Upper shell of a pocket quadcopter. It keeps walls and flat hands off four rotors and roofs the electronics. 200,000 a year. Datum: ground under the centre, nose at −y, z up, mm.

- Rotors: 35 across at (±29.5, ±29.5), hubs up to z 23.6. Block little air.
- Frame below: 97.8 square, corner radius 14.9; its 21 wide spine ends at z 17.3.
- Screws from below: 1.4 at (±6.8, ±45.2), seats z 21.8; 1.2 at (±43.7, ±43.7), seats z 20.
- Frame pins: 1.2 x 2.5, on z 20, x ±48.2, y −11.2 and 15.
- Frame barbs: 3 wide, 0.8 out, both sides, y ±13.2, z 15.6 to 17.4.
- Video board: 17.5 wide, y −38.5 to −19, top z 18.8. Hold and ventilate it.
- Power switch: y 4.1, top z 24.3, travel 0.15; finger-worked.
- Nose: camera panel 8.2 wide, up to z 24.3.
- Tail: charge socket 7.5 x 2.45, centre z 23.
- Envelope: 110 x 110 x 30.
- Falls: 0.36 J.

The shell must take knocks, snap over barbs and bend under a finger, so I mould it in polypropylene. The wall is 0.9 mm and the top 1 mm. Two mould halves form the top and the inside; four slides form the wall's windows and ports.

Nine spokes, 0.9 wide, cover each rotor and with the hub ring close only 12 % of its opening. Large side windows save weight and leave rails and posts to take the hits.

The power button is a tab of the top, freed by a 0.55 slot and thinned to 0.75 at its root so that it bends there. Its pusher rests 0.35 above the switch, so the tab moves 0.5 in all.

Bosses take the eight screws, and sockets on the side posts take the pins. Each barb gets a 3.6 x 2.5 window, whose sill sits 0.25 below the barb. Ribs reach about 0.5 over the video board's edges, and four vents open each spine wall beside it.

The part in FreeCAD (millimetres):

```python
"""Cage."""

import math
import FreeCAD as App
import Part
from FreeCAD import Vector

WIDTH = 100
CORNER = 16
HEIGHT = 27
ROTOR = 29.5  # from the centre to each rotor axis, in x and in y
DRAFT = 0.5
PLAY = 0.1  # a side, between mouldings
EDGE = 0.3  # radius of broken edges, and length of lead-ins
LEAN = math.tan(math.radians(DRAFT))
QUARTERS = [(-1, -1), (1, -1), (1, 1), (-1, 1)]  # front right, front left, rear left, rear right
DROOP, ARCH = 1, 9  # both wings fall by so many degrees from an arch of this half width
SKIRT_Z = 14.4  # lower edge of the wall at the nose
TOP = 1  # thickness of the spine's top and of the grilles
RIM = 1.3
CAGE_WALL = 0.9
SPINE_WALL = 1
TOP_RAIL, BOTTOM_RAIL = 1.5, 1.1
WINDOW_END, WINDOW_R = 42.3, 1.1
POST_FROM, POST_TO = 9, 17.4  # side posts, along y
SPINE = 10.6  # half width of the spine's top
SIDE = 10.5  # half width over the spine's side walls
RING_D, RING_W = 38.4, 1
HUB_D, HUB_BORE = 8.8, 7
SPOKES, SPOKE_W = 9, 0.9
DIAMOND = 9.5  # half length of the diamond between the rings
OPENING_R = 0.35
CREASE_W, CREASE_DEPTH = 0.3, 0.1  # where the spine's top meets the nose and tail rails
BUTTON_Y, BUTTON_R, BUTTON_SLOT, BUTTON_NECK = 1.5, 3.9, 0.55, 26  # the neck is a half angle
SYMBOL_R, SYMBOL_W, SYMBOL_GAP, SYMBOL_DEPTH = 2.1, 0.5, 42, 0.6
HINGE_T, HINGE_L = 0.75, 2.4  # the button's thinned root
PUSHER_D, PUSHER_GAP = 1.8, 0.35
SEAM_Z = 20  # where the cage's sockets stand on the frame's pillars
SOCKET_D, SOCKET_DEPTH = 3.1, 5
PIN_D = 1.2
PIN_X, PIN_YS = 48.2, (-11.2, 15)
PINS = [(sx * PIN_X, y) for sx in (-1, 1) for y in PIN_YS]
BARB_W = 3
BARB_H = 2
BARB_ROOM = 0.25  # between a barb and its window's sill when the cage is seated
SIDE_VENT_W, SIDE_VENT_Z, SIDE_VENT_YS = 4, 23.5, (-39.5, -32.5, -26.5, -19.5)  # the front rotors draw air over the video board
PILOT = 1.1
BOSS_D = 3.3
CASE_SCREWS = [(sx * 6.8, sy * 45.2) for sx, sy in QUARTERS]
RIM_SCREW_AT = 43.7
RIM_PILOT = 0.95
RIM_BOSS = 2.5
FRAME = 48.9  # half size, inside the cage's wall
PARTING_Z = 15.6  # underside of the frame's barbs
WALL_Z = 17.3  # top of the frame's spine, where the cage's spine walls end
PANEL_W = 8.2
PANEL_TOP = 24.3
PANEL_SEAM = 0.15
BOARD_W = 17.5
BOARD_T = 0.8
FLIGHT_Z = 21
FLIGHT_TOP = FLIGHT_Z + BOARD_T
SWITCH_Y = 4.1
SWITCH_H = 2.5
VIDEO_Z = 18
VIDEO_TOP = VIDEO_Z + BOARD_T
VIDEO_RIBS, VIDEO_GRIP = (-36, -23), 0.6  # ribs of the cage hold the board down by so much of its edges
USB_BODY = (7.5, 5, 2.45)
USB_WINDOW = (8.2, 3.2)
UNDER_Z = HEIGHT - TOP
HINGE_Y = BUTTON_Y - BUTTON_R * math.cos(math.radians(BUTTON_NECK))
PUSHER_Z = FLIGHT_TOP + SWITCH_H + PUSHER_GAP
POST_Y = (POST_FROM + POST_TO) / 2
ROOT = UNDER_Z + TOP / 2  # walls and bosses start inside the top
UP = Vector(0, 0, 1)
DOWN = Vector(0, 0, -1)


def rectangle(x_from, y_from, x_to, y_to, z=0):
    """Closed wire at height z."""
    return Part.makePolygon([
        Vector(x_from, y_from, z), Vector(x_to, y_from, z), Vector(x_to, y_to, z),
        Vector(x_from, y_to, z), Vector(x_from, y_from, z)])


def rounded(points, radius):
    """Closed wire along the points, with every corner rounded."""
    corners = []
    for i, p in enumerate(points):
        a = (points[i - 1] - p).normalize()
        b = (points[(i + 1) % len(points)] - p).normalize()
        half = a.getAngle(b) / 2
        middle = (a + b).normalize()
        reach = radius / math.tan(half)
        corners.append((p + a * reach, p + middle * (radius / math.sin(half) - radius), p + b * reach))
    edges = []
    for i, corner in enumerate(corners):
        following = corners[(i + 1) % len(corners)]
        edges.append(Part.Arc(*corner).toShape())
        edges.append(Part.LineSegment(corner[2], following[0]).toShape())
    return Part.Wire(edges)


def drafted_box(x_from, y_from, x_to, y_to, root, end, lean=LEAN):
    """Box from z = root to z = end, whose sides close in on the way."""
    d = abs(end - root) * lean
    return Part.makeLoft([
        rectangle(x_from, y_from, x_to, y_to, root),
        rectangle(x_from + d, y_from + d, x_to - d, y_to - d, end)], True, True)


def crown(z, x):
    """Height at x of the wings of the roof line whose arch passes the centre at z."""
    return z - ARCH * math.tan(math.radians(DROOP / 2)) - (abs(x) - ARCH) * math.tan(math.radians(DROOP))


def below_crown(z):
    """All that lies under the roof line through z."""
    right = Vector(ARCH, -WIDTH, crown(z, ARCH))
    left = Vector(-ARCH, -WIDTH, crown(z, ARCH))
    arch = Part.Arc(left, Vector(0, -WIDTH, z), right).toShape()
    rest = Part.makePolygon([
        right,
        Vector(WIDTH, -WIDTH, crown(z, WIDTH)),
        Vector(WIDTH, -WIDTH, -WIDTH),
        Vector(-WIDTH, -WIDTH, -WIDTH),
        Vector(-WIDTH, -WIDTH, crown(z, WIDTH)),
        left])
    return Part.Face(Part.Wire([arch] + rest.Edges)).extrude(Vector(0, 2 * WIDTH, 0))


def cage_block(inset):
    """The cage's drafted outline as a solid, so far inside its outer face."""
    outlines = []
    for rise in (0, HEIGHT - SKIRT_Z + 2):
        d = inset + rise * LEAN
        half = WIDTH / 2 - d
        corners = [Vector(sx * half, sy * half, SKIRT_Z - 1 + rise) for sx, sy in QUARTERS]
        outlines.append(rounded(corners, CORNER - d))
    return Part.makeLoft(outlines, True, True)


def cage_room(z):
    """The room inside the cage's wall, up to the roof line through z."""
    return cage_block(CAGE_WALL).common(below_crown(z))


def at_rotor(angle):
    return App.Placement(Vector(ROTOR, ROTOR, 0), App.Rotation(UP, angle))


def four(shape):
    """The rear left quarter's shape in all four quarters."""
    pair = [shape, shape.mirror(Vector(0, 0, 0), Vector(1, 0, 0))]
    return pair + [s.mirror(Vector(0, 0, 0), Vector(0, 1, 0)) for s in pair]


def disc(radius):
    return Part.Face(Part.Wire([Part.makeCircle(radius)]))


def grille_openings():
    """The openings in a quarter of the top, between spine, rim, ring, spokes and diamond."""
    rim = WIDTH / 2 - RIM
    rotor = at_rotor(-90).toMatrix()

    # outside the ring
    outer = Part.Face(Part.makePolygon([
        Vector(SPINE, SPOKE_W / 2, 0), Vector(rim, SPOKE_W / 2, 0), Vector(rim, ROTOR, 0),
        Vector(ROTOR, rim, 0), Vector(SPINE, rim, 0), Vector(SPINE, SPOKE_W / 2, 0)]))
    outer = outer.cut(disc(RING_D / 2 + RING_W).transformed(rotor))
    outer = outer.cut(Part.Face(rectangle(ROTOR - SPOKE_W / 2, -DIAMOND, ROTOR + SPOKE_W / 2, DIAMOND)))
    slant = math.degrees(math.atan2(DIAMOND, ROTOR - SIDE))
    bar = Part.Face(rectangle(0, -SPOKE_W / 2, ROTOR - SIDE + 4, SPOKE_W / 2))
    for angle in (-slant, 180 + slant):
        place = App.Placement(Vector(ROTOR, DIAMOND, 0), App.Rotation(UP, angle))
        outer = outer.cut(bar.transformed(place.toMatrix()))

    # between the spokes
    spoke = Part.Face(rectangle(HUB_BORE / 2, -SPOKE_W / 2, RING_D / 2 + RING_W / 2, SPOKE_W / 2))
    inner = disc(RING_D / 2).cut(disc(HUB_D / 2))
    inner = inner.cut([spoke.rotated(Vector(0, 0, 0), UP, i * 360 / SPOKES) for i in range(SPOKES)])
    inner = inner.transformed(rotor).cut(Part.Face(rectangle(0, 0, SPINE, WIDTH)))

    bore = disc(HUB_BORE / 2).transformed(rotor)

    tilt = App.Placement(Vector(0, 0, crown(HEIGHT, 0)), App.Rotation(Vector(0, 1, 0), DROOP))
    place = tilt * App.Placement(Vector(0, 0, -2 * TOP), App.Rotation())
    openings = []
    for face in outer.Faces + inner.Faces + bore.Faces:  # in and out again rounds every corner
        smooth = Part.Face(face.OuterWire).makeOffset2D(-OPENING_R).makeOffset2D(OPENING_R)
        opening = smooth.Faces[0].extrude(Vector(0, 0, 4 * TOP))
        # mirror() needs the placement in the geometry, so transform a copy
        openings.append(opening.transformed(place.toMatrix(), True))
    return openings


def wall_cut(outline, start, radius, turn):
    """Rounded outline in x and z, drawn outward from so far before the centre, then turned to its wall."""
    face = Part.Face(rounded([Vector(x, -start, z) for x, z in outline], radius))
    return face.extrude(Vector(0, -WIDTH / 2, 0)).rotated(Vector(0, 0, 0), UP, turn)


def wall_windows(turn):
    """The windows of one wall, drawn outward: turn is 0 for the nose, 90 and 270 for the sides, 180 for the tail."""
    head, sill = HEIGHT - TOP_RAIL, SKIRT_Z + BOTTOM_RAIL
    if turn % 180:
        low, high = crown(sill, WIDTH / 2), crown(head, WIDTH / 2)
        spans = ((-WINDOW_END, -POST_TO), (-POST_FROM, POST_FROM), (POST_TO, WINDOW_END))
        outlines = [[(a, low), (b, low), (b, high), (a, high)] for a, b in spans]
    else:
        corners = ((SPINE + PLAY, sill), (WINDOW_END, sill), (WINDOW_END, head), (SPINE + PLAY, head))
        outlines = [[(side * x, crown(z, x)) for x, z in corners] for side in (-1, 1)]
    return [wall_cut(outline, WIDTH / 2 - 4, WINDOW_R, turn) for outline in outlines]


def wall_ports(turn):
    """The small openings of a side wall, for the barbs, or of the tail, for the charging plug."""
    if turn % 180:
        centres = [(-POST_Y, PARTING_Z + BARB_H / 2), (POST_Y, PARTING_Z + BARB_H / 2)]
        width, height, radius = BARB_W + 2 * EDGE, BARB_H + 2 * BARB_ROOM, EDGE - PLAY
    else:
        centres = [(0, FLIGHT_TOP + USB_BODY[2] / 2)]
        width, height = USB_WINDOW
        radius = 2 * EDGE
    return [
        wall_cut([(x + sx * width / 2, z + sz * height / 2) for sx, sz in QUARTERS], FRAME - PLAY, radius, turn)
        for x, z in centres]


def cage_shell():
    """Crowned top with its grilles, and walls with their windows."""
    shell = cage_block(0).common(below_crown(HEIGHT))
    shell = shell.cut(below_crown(SKIRT_Z))
    shell = shell.cut(cage_room(UNDER_Z))
    shell = shell.cut([window for turn in (0, 90, 180, 270) for window in wall_windows(turn)])
    shell = shell.cut([s for opening in grille_openings() for s in four(opening)]).Solids[0]

    # outer edge of the roof and upper edges of the grilles
    edges = []
    for e in shell.Edges:
        c = e.CenterOfMass
        if c.z > crown(HEIGHT - EDGE, c.x) and (abs(c.x) > SPINE - PLAY or abs(c.y) > FRAME):
            edges.append(e)
    shell = shell.makeFillet(EDGE, edges)

    crease = Part.makeBox(
        CREASE_W, 2 * RIM + 1, TOP,
        Vector(SPINE + CREASE_W / 2, WIDTH / 2 - RIM - 0.5, crown(HEIGHT, SPINE) - CREASE_DEPTH))
    return shell.cut(four(crease))


def screw_hole(x, y, z, pilot, depth):
    """Drafted pilot hole with its lead-in, upward from z."""
    foot = Vector(x, y, z)
    return [
        Part.makeCone(pilot / 2, pilot / 2 - depth * LEAN, depth, foot),
        Part.makeCone(pilot / 2 + EDGE / 2, pilot / 2 - PLAY, EDGE, foot)]


def corner_boss():
    """Round about the rear left corner's screw, and running out along the diagonal."""
    top = crown(ROOT, WIDTH / 2)
    outlines = []
    for z in (top, SEAM_Z):
        half = RIM_BOSS / 2 - (top - z) * LEAN
        sides = Part.makePolygon([
            Vector(0, -half, z), Vector(RIM_BOSS, -half, z), Vector(RIM_BOSS, half, z), Vector(0, half, z)])
        end = Part.Arc(Vector(0, half, z), Vector(-half, 0, z), Vector(0, -half, z)).toShape()
        outlines.append(Part.Wire(sides.Edges + [end]))
    place = App.Placement(Vector(RIM_SCREW_AT, RIM_SCREW_AT, 0), App.Rotation(UP, 45))
    boss = Part.makeLoft(outlines, True, True).transformed(place.toMatrix())
    boss = boss.common(cage_block(CAGE_WALL / 2))
    return boss.cut(screw_hole(RIM_SCREW_AT, RIM_SCREW_AT, SEAM_Z, RIM_PILOT, SOCKET_DEPTH))


def case_boss():
    """The rear left screw boss of the spine, tied to its side wall."""
    x, y = CASE_SCREWS[2]
    height = ROOT - FLIGHT_TOP
    boss = Part.makeCone(BOSS_D / 2, BOSS_D / 2 - height * LEAN, height, Vector(x, y, ROOT), DOWN)
    web = drafted_box(x, y - SPINE_WALL / 2, SIDE - SPINE_WALL / 2, y + SPINE_WALL / 2, ROOT, FLIGHT_TOP)
    boss = boss.fuse(web).removeSplitter()
    return boss.cut(screw_hole(x, y, FLIGHT_TOP, PILOT, UNDER_Z - FLIGHT_TOP))


def c_slot(radius, width, half_gap, z, height):
    """A round slot about the button's centre, open toward the nose."""
    s, c = math.sin(math.radians(half_gap)), math.cos(math.radians(half_gap))
    inner, outer = radius - width / 2, radius + width / 2

    def at(x, y):
        return Vector(x, BUTTON_Y + y, z)

    tip_x, tip_y = radius * s - width / 2 * c, -radius * c - width / 2 * s
    arcs = [
        Part.Arc(at(outer * s, -outer * c), at(0, outer), at(-outer * s, -outer * c)),
        Part.Arc(at(-outer * s, -outer * c), at(-tip_x, tip_y), at(-inner * s, -inner * c)),
        Part.Arc(at(-inner * s, -inner * c), at(0, inner), at(inner * s, -inner * c)),
        Part.Arc(at(inner * s, -inner * c), at(tip_x, tip_y), at(outer * s, -outer * c))]
    return Part.Face(Part.Wire([a.toShape() for a in arcs])).extrude(Vector(0, 0, height))


def symbol_bar():
    """The upright stroke of the button's symbol."""
    z, half = HEIGHT - SYMBOL_DEPTH, SYMBOL_W / 2
    low, high = BUTTON_Y - SYMBOL_R + half, BUTTON_Y + half
    edges = [
        Part.LineSegment(Vector(half, low, z), Vector(half, high, z)),
        Part.Arc(Vector(half, high, z), Vector(0, high + half, z), Vector(-half, high, z)),
        Part.LineSegment(Vector(-half, high, z), Vector(-half, low, z)),
        Part.Arc(Vector(-half, low, z), Vector(0, low - half, z), Vector(half, low, z))]
    return Part.Face(Part.Wire([e.toShape() for e in edges])).extrude(Vector(0, 0, TOP))


def panel_notch():
    half = PANEL_W / 2 + PANEL_SEAM
    top = PANEL_TOP + PANEL_SEAM
    return drafted_box(
        -half, -WIDTH / 2 - 2, half, -WIDTH / 2 + 2, top, top + SKIRT_Z - 2 - PANEL_TOP, -LEAN)


def side_vent(y):
    """A vent through both of the spine's side walls."""
    low = WALL_Z - EDGE
    foot = SIDE_VENT_W / 2
    head = foot - (SIDE_VENT_Z - low) / math.tan(math.radians(87))
    outline = Part.makePolygon([
        Vector(-SPINE, y - foot, low), Vector(-SPINE, y + foot, low),
        Vector(-SPINE, y + head, SIDE_VENT_Z), Vector(-SPINE, y - head, SIDE_VENT_Z),
        Vector(-SPINE, y - foot, low)])
    vent = Part.Face(outline).extrude(Vector(2 * SPINE, 0, 0))
    return vent.makeFillet(WINDOW_R, [e for e in vent.Edges if e.Length > SPINE and e.CenterOfMass.z > WALL_Z])


def make_cage():
    added = four(corner_boss()) + four(case_boss())
    length = (WIDTH - CAGE_WALL) / 2
    for x in (SIDE - SPINE_WALL, -SIDE):
        added.append(drafted_box(x, -length, x + SPINE_WALL, length, ROOT, WALL_Z))

    under = below_crown(HEIGHT - EDGE - PLAY)
    height = HEIGHT - SEAM_Z
    for x, y in PINS:  # a socket on each side post takes a pin of the frame
        socket = Part.makeCone(SOCKET_D / 2, SOCKET_D / 2 - height * LEAN, height, Vector(x, y, HEIGHT), DOWN)
        added.append(socket.common(under))

    # keeps the wall even under the button's sunk symbol
    added.append(Part.makeCylinder(BUTTON_R - 3 * EDGE, TOP, Vector(0, BUTTON_Y, UNDER_Z - TOP / 2)))

    # the button's pusher
    height = ROOT - PUSHER_Z
    added.append(Part.makeCone(
        PUSHER_D / 2, PUSHER_D / 2 - height * math.tan(math.radians(2 * DRAFT)), height,
        Vector(0, SWITCH_Y, ROOT), DOWN))

    # ribs that hold the video board down
    inner, outer = BOARD_W / 2 - VIDEO_GRIP, SIDE - SPINE_WALL / 2
    for y in VIDEO_RIBS:
        for x in (inner, -outer):
            added.append(drafted_box(
                x, y - SPINE_WALL / 2, x + outer - inner, y + SPINE_WALL / 2, ROOT, VIDEO_TOP))

    cage = cage_shell().multiFuse(added)

    removed = [panel_notch()] + wall_ports(90) + wall_ports(180) + wall_ports(270)
    for x, y in PINS:
        foot = Vector(x, y, SEAM_Z)
        removed.append(Part.makeCone(
            PIN_D / 2 + PLAY + SOCKET_DEPTH * LEAN, PIN_D / 2 + PLAY, SOCKET_DEPTH, foot))
        removed.append(Part.makeCone(PIN_D / 2 + 2 * PLAY, PIN_D / 2 + PLAY, EDGE, foot))
    removed += [side_vent(y) for y in SIDE_VENT_YS]

    # the power button is a tab, cut free by a slot
    removed.append(c_slot(BUTTON_R, BUTTON_SLOT, BUTTON_NECK, UNDER_Z - 1, TOP + 2))
    removed.append(c_slot(SYMBOL_R, SYMBOL_W, SYMBOL_GAP, HEIGHT - SYMBOL_DEPTH, TOP))
    removed.append(symbol_bar())
    removed.append(Part.makeBox(
        BUTTON_R, HINGE_L, TOP,
        Vector(-BUTTON_R / 2, HINGE_Y - SYMBOL_W - HINGE_L / 2, HEIGHT - HINGE_T - TOP)))
    return cage.cut(removed)


result = make_cage()
Part.show(result)
```
